In a solenoid whose armature works in drain oil at up to 160 bar, this part ties the pressure tube to the valve body and attracts the armature evenly over its stroke. In millimetres outward from the body's end face, the body has an M20 x 1 thread from -10.5 to -2.8, then a 20.4 mm seal recess; a 14 mm washer moves its outer face from -11 to -8.5 against an 11 mm spring that must end at 3; a non-magnetic sleeve, 23 mm outside and 20 mm inside, starts at 18.5; and a 16.95 mm armature moves from 26.5 to 24, where a 0.5 mm shim stops it. A 4 mm push pin runs through the middle, a coil of 23.2 mm bore slides over the outside, the tube is tightened with 25 N m, and 6,000 are needed a year for oil from -20 to +70 °C.

Soft C10C steel carries the flux well and can be brazed to the sleeve. The pole is turned from bar, and zinc plated only after brazing: zinc melts at 420 °C and would spoil the joint.

Oil pushes the tube out with 16 x π/4 x 20.4² = 5.2 kN, which 6 mm of M20 x 1 thread holds. Next to it, an 18 mm neck gives the thread its run-out and seats a 1.5 mm O-ring, squeezed by 20% in the body's recess.

A 12 mm pocket takes the spring, with its floor at 3 mm. The washer moves 0.3 mm past the pole's inner end, so the pocket's mouth is widened to 15 mm for 1 mm. The 5 mm bore leaves a ring round the push pin through which oil reaches the armature.

The pole face is at 23.5 mm. Round it stands a 3 mm rim, coned outside, into which the armature dips; this evens out the pull. A spigot of 19.95 x 5 mm laps the sleeve for brazing. The spanner flats, 21 mm across, lie within the 23 mm diameter, so the coil passes over them.

The part in FreeCAD (millimetres):

```python
"""Pole."""

import FreeCAD as App
import Part
from FreeCAD import Vector

PILOT_L = 69
PILOT_SHOULDER = 22.5
TUBE_THREAD = 20
TUBE_SEAL = (20.4, 2.8)
PILOT_WASHER = (14, 6.3, 1)
PILOT_SPRING = dict(wire=1.1, outer=11, active_coils=4, free_length=18.5, fitted_length=14)  # 17 to 27 N
TUBE_D = 23
NOSE, NECK, POCKET_D, WASHER_ROOM, PIN_BORE = 8.8, 18, 12, (15, 1), 5
POCKET_END = PILOT_SHOULDER + PILOT_WASHER[2] + PILOT_SPRING["fitted_length"] - PILOT_L / 2
POLE_FACE, POLE_RIM, RIM_BORE, RIM_TIP, FLATS_AF, FLATS = 23.5, 26.5, 17.2, 18, 21, (6, 14)
SLEEVE_BORE = 20
SLEEVE_AT = 18.5
BRAZE_GAP = 0.05


def rod(d, z0, z1):
    return Part.makeCylinder(d / 2, z1 - z0, Vector(0, 0, z0))


def cone(d0, d1, z0, z1):
    return Part.makeCone(d0 / 2, d1 / 2, z1 - z0, Vector(0, 0, z0))


def rim(part, z):
    """The largest circle at that height."""
    circles = [e for e in part.Edges if isinstance(e.Curve, Part.Circle) and abs(e.CenterOfMass.z - z) < 0.01]
    return max(circles, key=lambda e: e.Curve.Radius)


thread = rod(TUBE_THREAD, -NOSE, -TUBE_SEAL[1])
thread = thread.makeChamfer(0.6, [rim(thread, -NOSE)])
pole = thread.multiFuse([
    rod(NECK, -TUBE_SEAL[1], 0),  # thread relief and O-ring seat
    rod(TUBE_D, 0, SLEEVE_AT),
    rod(SLEEVE_BORE - BRAZE_GAP, SLEEVE_AT, POLE_FACE),
    cone(SLEEVE_BORE - BRAZE_GAP, RIM_TIP, POLE_FACE, POLE_RIM),
]).removeSplitter()

pole = pole.cut(rod(WASHER_ROOM[0], -NOSE, -NOSE + WASHER_ROOM[1]))
pole = pole.cut(rod(POCKET_D, -NOSE, POCKET_END))
pole = pole.cut(rod(PIN_BORE, POCKET_END, POLE_FACE))
pole = pole.cut(rod(RIM_BORE, POLE_FACE, POLE_RIM))  # the armature dips into this coned rim, which evens out the pull
for y in (-FLATS_AF / 2 - 4, FLATS_AF / 2):  # spanner flats
    pole = pole.cut(Part.makeBox(TUBE_D, 4, FLATS[1] - FLATS[0], Vector(-TUBE_D / 2, y, FLATS[0])))

result = pole.removeSplitter()
Part.show(result)
```
